This fuselage section of a 35 m/s model jet houses the battery and two speed controllers. Datum: rear joint, centreline, chord plane. We need 100 a year.

- Rear joint: 132 mm wide, 39.5 mm up, 30.5 mm down. Pins 1.75 x 18 mm, half in each piece, at ±20.5 mm, 18.4 mm up.
- Front joint, 135 mm ahead: 60 mm wide, 27 mm up, 28.5 mm down. Same pins at ±20.5 mm, on the chord plane.
- Battery tray: underside 22 mm down, reaching 127 mm ahead. In a 6 g turn the 240 g pack loads it with 14 N. The pack is 35 x 107 x 34 mm and lies 25 to 132 mm ahead; a 20 x 1 mm strap goes round pack and tray, centred 78.5 mm ahead.
- Hatch: seats 21 mm up; half width 21.75 mm at 20 mm ahead, 15.25 mm at 115 mm, 8.75 mm at the front. A 6 x 3 mm magnet holds it at 129 mm.
- Controllers: 9 x 55 x 25 mm, 24 to 33 mm each side, 5 to 60 mm ahead. They go in from the middle. Each sheds 9 W and needs outside air.

The pack's 14 N has to reach the skin without bending the tray, so two 0.9 mm stringers support the tray along the belly. Skin and keel webs are 0.6 mm PLA, printed upright on the rear joint; this needs no tool at 100 a year.

The keel webs stand at ±20.5 mm, in line with the pins. A window 29 mm high in each lets a 25 mm controller pass from the middle to its place at the side. Outside air enters by a scoop under each side, with a half-round mouth of 10 mm radius: π x 10² / 2 = 157 mm². The skin opening runs out to a point ahead of the scoop, so that it prints without support.

The hatch rests on a ledge 2.4 mm wide and 0.9 mm thick. At the front the opening closes in a point behind the magnet's solid boss, again to avoid a flat roof in the print. Rims 2.2 mm wide give the joints a glue face.

The part in FreeCAD (millimetres):

```python
"""Front fuselage. X to the right, Y to the nose, Z up from the chord plane; the rear joint is at Y = 405."""

import math
import FreeCAD as App
import Part
from FreeCAD import Vector

EDGE = 0.4  # half the thickness of leading and trailing edges
RUN_OUT = 120  # length over which the wing thins toward its trailing edge
LINES = [  # y, half span, half thickness of the wing, crown, keel, half width of the spine
    (-105, 280, 14, 1.5, 1.2, 2),
    (-80, 280, 14, 6, 4, 10),
    (-50, 280, 14, 10.5, 7.5, 17),
    (-16, 280, 14, 14.5, 11, 23),
    (10, 280, 14, 17, 13, 25),
    (60, 277, 14, 21, 17, 27),
    (100, 267, 14, 23.5, 19, 29),
    (130, 253, 14, 25, 20.5, 30),
    (160, 233, 14, 26, 22, 31),
    (205, 200, 13.5, 27.5, 23, 32),
    (250, 166, 13, 29, 24, 33),
    (300, 129, 13.5, 31, 25.5, 34),
    (335, 104, 14.5, 34, 27, 35),
    (370, 83, 16, 37, 29, 35),
    (405, 66, 17, 39.5, 30.5, 35),
    (445, 53, 18, 39.5, 31.5, 34),
    (495, 40, 17.5, 35, 31.5, 31),
    (540, 30, 15.5, 27, 28.5, 25),
    (575, 22, 12, 18.5, 20, 18.5),
    (605, 12.5, 7, 10, 10.5, 10.5),
    (630, 2.5, 1.4, 2, 1.9, 2),
]
Y_TRAIL = 12
Y_FRONT = 540
Y_BAY = 405
Y_MID = 300
Y_TAIL = -16
X_ROOT = 58
X_WING = 126
SKIN = 0.4
WALL = 0.9
FRONT_SKIN = 0.6
NOSE_WALL = 1.5
RIM, FRAME, RAMP = 2.2, 0.8, 4  # glue rim at a joint: its width, its thickness on the bed (four layers), its lead-up at the top of a print
X_KEEL = 20.5
TALL = 120  # reach of a cut that goes right through
PIN_SOCKET = 2.0
PIN_LONG = 18
BOSS_D = 3.8
Z_BAY_PIN = 18.4  # at this joint the pins lie above the keel windows
Y_HATCH = 425  # joint of its halves
CANOPY = [(Y_MID, 4.6), (335, 14), (375, 21), (Y_HATCH, 22), (485, 21), (520, 15.5), (Y_FRONT, 9)]  # y, half width
Z_SILL = 21
LEDGE = 2.4
MAGNET, Y_MAGNET = (6, 3), 534
SCOOP = [(452, 30, -5, 8), (492, 28.5, -14.5, 10)]  # ram-air scoop, its tail and its mouth: y, x, z, inner radius
KEEL_WAY = (430, 112, 29)  # window in the keel webs for a controller and its leads: y, length, height
TRAY_Y, TRAY_T, Z_TRAY, X_STRINGER, STRINGER = (328, 532), 1.5, -20.5, 9, 0.9
BATTERY = (35, 107, 34)
BUMPER = (26, 3, 26)
Y_BATTERY = Y_FRONT - BUMPER[1] - BATTERY[1] / 2
STRAP_W = 20

AHEAD = Vector(0, 1, 0)
ASTERN = Vector(0, -1, 0)
UP = Vector(0, 0, 1)
DOWN = Vector(0, 0, -1)


def fair(rows, y):
    """The columns of a table at y, on curves that pass through its rows and never overshoot them."""
    k = min(max(sum(r[0] <= y for r in rows) - 1, 0), len(rows) - 2)
    step = rows[k + 1][0] - rows[k][0]
    t = (y - rows[k][0]) / step

    def slope(i, c):
        p, q = ((rows[j + 1][c] - rows[j][c]) / (rows[j + 1][0] - rows[j][0]) for j in (max(i - 1, 0), min(i, len(rows) - 2)))
        return 2 * p * q / (p + q) if p * q > 0 else 0

    return [(1 + 2 * t) * (1 - t) ** 2 * rows[k][c] + t * t * (3 - 2 * t) * rows[k + 1][c] + step * t * (1 - t) * ((1 - t) * slope(k, c) - t * slope(k + 1, c)) for c in range(1, len(rows[0]))]


def height(x, y, side=1):
    """How far the upper (1) or lower (-1) skin stands from the chord plane: an elliptic wing section, and the spine blended into it."""
    span, thick, crown, keel, spine = fair(LINES, y)

    def wing(x):
        t = min(max((x - X_ROOT) / (X_WING - X_ROOT), 0), 1)
        trail = Y_TAIL + (Y_TRAIL - Y_TAIL) * t * t * (3 - 2 * t)
        return EDGE + thick * math.tanh(max(y - trail, 0) / RUN_OUT) * math.sqrt(max(1 - (x / span) ** 2, 0))

    return wing(abs(x)) + ((crown if side > 0 else keel) - wing(0)) * max(1 - abs(x / spine) ** 3, 0) ** 2


def inner_height(x, y, side, wall):
    return height(x, y, side) - wall * math.hypot(1, (height(x + 0.05, y, side) - height(x - 0.05, y, side)) / 0.1)


def spline(points, **options):
    curve = Part.BSplineCurve()
    curve.interpolate(Points=points, **options)
    return curve.toShape()


def section(y, wall=0.0):
    """The outline across the forebody at y, or that of the room behind a wall."""
    lines = fair(LINES, y)
    span, spine = lines[0], lines[4]
    x1, count = span, 14
    if wall:
        x1 -= wall + NOSE_WALL - SKIN
        while inner_height(x1, y, -1, wall) < 0.4:
            x1 -= 0.02
    last = math.asin(x1 / span)
    crowd = min((math.asin(spine / span) / last - 1 / 8) * 8 / 3, 1)  # more points over the spine
    steps = [k / count for k in range(-count, count + 1)]
    across = [span * math.sin(last * (crowd * t + (1 - crowd) * t**3)) for t in steps]
    top, bottom = ([Vector(x, y, side * inner_height(x, y, side, wall)) for x in across] for side in (1, -1))
    order = [float(k) for k in range(len(across))]
    return Part.Wire([
        spline(top, Parameters=order),
        Part.makeLine(top[-1], bottom[-1]),
        spline(bottom[::-1], Parameters=order),
        Part.makeLine(bottom[0], top[0]),
    ])


def hull(y0, y1, wall=0.0):
    """The airframe from y0 to y1 as one solid, or the room inside it."""
    count = max(round((y1 - y0) / 7), 1)
    return Part.makeLoft([section(y0 + (y1 - y0) * k / count, wall) for k in range(count + 1)], True, False, False, 8)


def mouth(y, way, on_bed, skin=SKIN):
    """The opening inside a glue rim at the joint y; the section lies toward way. A rim at the top of a print is led up to by a ramp."""
    depth = FRAME if on_bed else RAMP
    return Part.makeLoft([section(y, RIM), section(y + way * depth, RIM if on_bed else skin + 0.06)], True, True)


def room(bed, top, skin=SKIN):
    """The room in a section that is printed from the joint at y = bed up to the joint at y = top."""
    return hull(bed + FRAME, top - RAMP, skin).multiFuse([mouth(bed, 1, True), mouth(top, -1, False, skin)])


def prism(corners, z0, z1):
    points = [Vector(x, y, z0) for x, y in corners]
    return Part.Face(Part.makePolygon(points + points[:1])).extrude(Vector(0, 0, z1 - z0))


def side_prism(corners, x0, x1):
    points = [Vector(x0, y, z) for y, z in corners]
    return Part.Face(Part.makePolygon(points + points[:1])).extrude(Vector(x1 - x0, 0, 0))


def web(x, y0, y1, thick, holes):
    """An upright web along the airframe. holes: (y, length, height), pointed so that they print without support."""
    sheet = Part.makeBox(thick, y1 - y0, TALL, Vector(x - thick / 2, y0, -TALL / 2))
    for at, long, high in holes:
        corners = [
            (at - long / 2, 0),
            (at - long / 2 + high * 0.6, -high / 2),
            (at + long / 2 - high * 0.6, -high / 2),
            (at + long / 2, 0),
            (at + long / 2 - high * 0.6, high / 2),
            (at - long / 2 + high * 0.6, high / 2),
        ]
        sheet = sheet.cut(side_prism(corners, x - thick, x + thick))
    return sheet


def boss(at, along, depth):
    """Stock round a pin's socket, pointed at its inner end."""
    shoulder = at + along * (depth + 0.6)
    tip = shoulder + along * BOSS_D
    profile = Part.makePolygon([at, at + UP * (BOSS_D / 2), shoulder + UP * (BOSS_D / 2), tip + UP * 0.1, tip, at])
    return Part.Face(profile).revolve(at, along, 360)


def socket(at, along, depth, d=PIN_SOCKET):
    return Part.makeCylinder(d / 2, depth + 0.2, at, along)


def keel_pins(y, x=X_KEEL):
    return [Vector(side * x, y, Z_BAY_PIN if y == Y_BAY else 0) for side in (1, -1)]


def keel_webs(y0, y1, thick, hole):
    """Both keel webs of a forebody section, with the controller's window and one more hole: y, length, height."""
    return [web(x, y0 - 1, y1 + 1, thick, (KEEL_WAY, hole)) for x in (X_KEEL, -X_KEEL)]


def canopy(grow, z0, z1=TALL):
    """The hatch's opening, 0.25 mm wider each side than the hatch, grown sideways, from z0 up to z1."""
    rows = [(CANOPY[0][0] - 2, CANOPY[0][1] - 0.5), *CANOPY[1:-1], (CANOPY[-1][0] + 2, CANOPY[-1][1] - 0.7)]
    right, left = ([Vector(side * (half + grow), y, z0) for y, half in rows] for side in (1, -1))
    outline = Part.Wire([
        spline(right),
        Part.makeLine(right[-1], left[-1]),
        spline(left[::-1]),
        Part.makeLine(left[0], right[0]),
    ])
    return Part.Face(outline).extrude(Vector(0, 0, z1 - z0))


def hatchway(grow, z0, z1):
    """The opening inside the ledge; it ends in a point behind the magnet."""
    point = Y_MAGNET - 8
    return canopy(grow, z0, z1).common(prism([(-30, Y_MID - 5), (30, Y_MID - 5), (30, point - 30), (0, point), (-30, point - 30)], -TALL, TALL))


def stringers():
    """Two ribs on the belly that carry the whole length of the tray; the strap passes through their notches."""
    top, (y0, y1), half = Z_TRAY - TRAY_T, TRAY_Y, STRAP_W / 2 + 1
    notch = [(Y_BATTERY - half, top), (Y_BATTERY - half, top - 2), (Y_BATTERY + half, top - 2), (Y_BATTERY + half + 3, top)]
    outline = [(y0 - 12, top - 10), (y0, top), *notch, (y1, top), (y1, top - 15), (y0 - 12, top - 15)]
    return [side_prism(outline, x - STRINGER / 2, x + STRINGER / 2) for x in (X_STRINGER, -X_STRINGER)]


def scoop(side, wall=0.0):
    """The throat of a ram-air scoop under the chine, or its cowl with that wall."""
    rings = []
    for y, x, z, radius in SCOOP:
        circle = Part.Circle(Vector(side * x, y, z), AHEAD, radius + wall)
        circle.XAxis = UP
        rings.append(Part.Wire([circle.toShape()]))
    return Part.makeLoft(rings, True, True)


def scoop_gable(side):
    """The opening in the skin runs out in a point ahead of the scoop's mouth, so that it prints without support."""
    y, x, z, radius = SCOOP[-1]
    across = Vector(1, 0, side).normalize()
    normal = Vector(side, 0, -1).normalize()
    start = Vector(side * x, y, z) - normal * (radius / 2)
    corners = [start - across * radius, start + AHEAD * (2 * radius), start + across * radius]
    return Part.Face(Part.makePolygon(corners + corners[:1])).extrude(normal * radius)


pins = [(at, way) for y, way in ((Y_BAY, AHEAD), (Y_FRONT, ASTERN)) for at in keel_pins(y)]

inside = room(Y_BAY, Y_FRONT, FRONT_SKIN)
inside = inside.multiFuse([way for side in (1, -1) for way in (scoop(side), scoop_gable(side))])
inside = inside.cut(keel_webs(Y_BAY, Y_FRONT, FRONT_SKIN, (508, 26, 16)))
inside = inside.cut(stringers())
inside = inside.cut(Part.makeCone(7, 4, MAGNET[1] + 0.2, Vector(0, Y_MAGNET, Z_SILL - 0.7), DOWN))

# the hatch's coaming and the stock round the pins
cells = inside.cut(canopy(FRONT_SKIN, Z_SILL - WALL))
cells = cells.cut([boss(at, way, PIN_LONG / 2) for at, way in pins])

front = hull(Y_BAY, Y_FRONT).multiFuse([scoop(side, FRONT_SKIN) for side in (1, -1)])
front = front.cut(cells)
front = front.cut(canopy(0, Z_SILL))
front = front.cut(hatchway(-LEDGE, Z_SILL - 2, Z_SILL + 1))
front = front.cut([socket(at, way, PIN_LONG / 2) for at, way in pins])
front = front.cut(Part.makeCylinder((MAGNET[0] + 0.2) / 2, MAGNET[1], Vector(0, Y_MAGNET, Z_SILL), DOWN))

result = front.removeSplitter()
Part.show(result)
```
